A camera arm on a small radio-controlled car needs a short link between its foot and its long boom, so that height and angle can be set separately by hand. Both hinges lie along x. The first is the origin; the second is 25 mm out and 5 mm up.

At the first, the foot has three 3 mm fingers at x -6, 0 and 6. At the second, the boom has two 2.8 mm fingers at x ±3. All have round ends of 15 mm and take an M5 screw. The second hinge's thumb screw enters from -x, and its cap nut, 8 mm across flats, goes on the +x side and must not turn.

The link should swing from -12° to 150° on the foot, and the boom from -47° to 73° on the link. Friction alone holds both. A rough landing puts 1.0 N m on the first hinge. Sixty a year, used outdoors.

Friction holds the arm only if the fingers close on each other, so they must bend to the thumb screw again and again without cracking. Printed layers of filament could split at a finger's root. PA12, powder-printed, bends safely in any direction.

The first end has two fingers of 2.8 mm, which enter the foot's 3 mm gaps with 0.1 mm a side. The second has three fingers of 3 mm for the boom's two. Each hinge therefore has four rubbing faces. With 400 N from the thumb screw and friction of 0.25 at 5.3 mm radius, it holds 2.1 N m against the 1.0 asked.

At their roots the two thinner fingers are 13 mm deep; 1.0 N m gives about 6 MPa there.

A solid block, 15 mm wide, joins the ends. On the +x side a 13 mm boss has a hexagonal pocket, 8.2 mm across flats and 3 mm deep, which keeps the cap nut from turning. Holes are 5.3 mm.

CAD program (CadQuery, mm):

```python
"""Boom link."""

import math
import cadquery as cq

FINGER_T = 3
FINGER_PLAY = 0.2  # taken up by the thumb screw
FINGER_R = 7.5
FINGER_HOLE = 5.3
HINGE_HALF = 2.5 * FINGER_T
NUT_HELD = 3  # depth of a nut's pocket
CAP_NUT_SEAT = HINGE_HALF + 1
LINK_REACH = (25, 5)  # out and up


def fingers(body, at, toward, count):
    """Add two or three hinge fingers round the point `at` (y, z), rooted toward another point."""
    way = (cq.Vector(0, *toward) - cq.Vector(0, *at)).normalized()
    root = FINGER_R + 1.5
    half = (FINGER_T - FINGER_PLAY * (count == 2)) / 2
    for k in range(count):
        middle = (2 * k - count + 1) * FINGER_T
        finger = (
            cq.Workplane(cq.Plane((middle, *at), way, (1, 0, 0)))
            .circle(FINGER_R)
            .extrude(half, both=True)
            .moveTo(root / 2, 0)
            .rect(root, 2 * FINGER_R - 2)
            .extrude(half, both=True)
            .moveTo(0, 0)
            .circle(FINGER_HOLE / 2)
            .extrude(half, both=True, combine="cut")
        )
        body = body.union(finger)
    return body


def nut_boss(at, seat):
    """The pocket that keeps the thumb screw's nut from turning; the nut bears `seat` from the hinge's middle."""
    pocket = (
        cq.Workplane("YZ", origin=(seat, *at))
        .polygon(6, 8.2 / math.cos(math.pi / 6))
        .extrude(NUT_HELD)
    )
    return (
        cq.Workplane("YZ", origin=(HINGE_HALF, *at))
        .circle(13 / 2)
        .circle(FINGER_HOLE / 2)
        .extrude(seat + NUT_HELD - HINGE_HALF)
        .cut(pocket)
    )


far = (-LINK_REACH[0], LINK_REACH[1])
link = cq.Workplane(
    cq.Plane((0, far[0] / 2, far[1] / 2), (1, 0, 0), (0, *far))
).box(2 * HINGE_HALF, 2 * FINGER_R - 2, math.hypot(*far) - 2 * FINGER_R - 1)
link = fingers(link, (0, 0), far, 2)
link = fingers(link, far, (0, 0), 3)
link = link.union(nut_boss(far, CAP_NUT_SEAT))

result = link
```
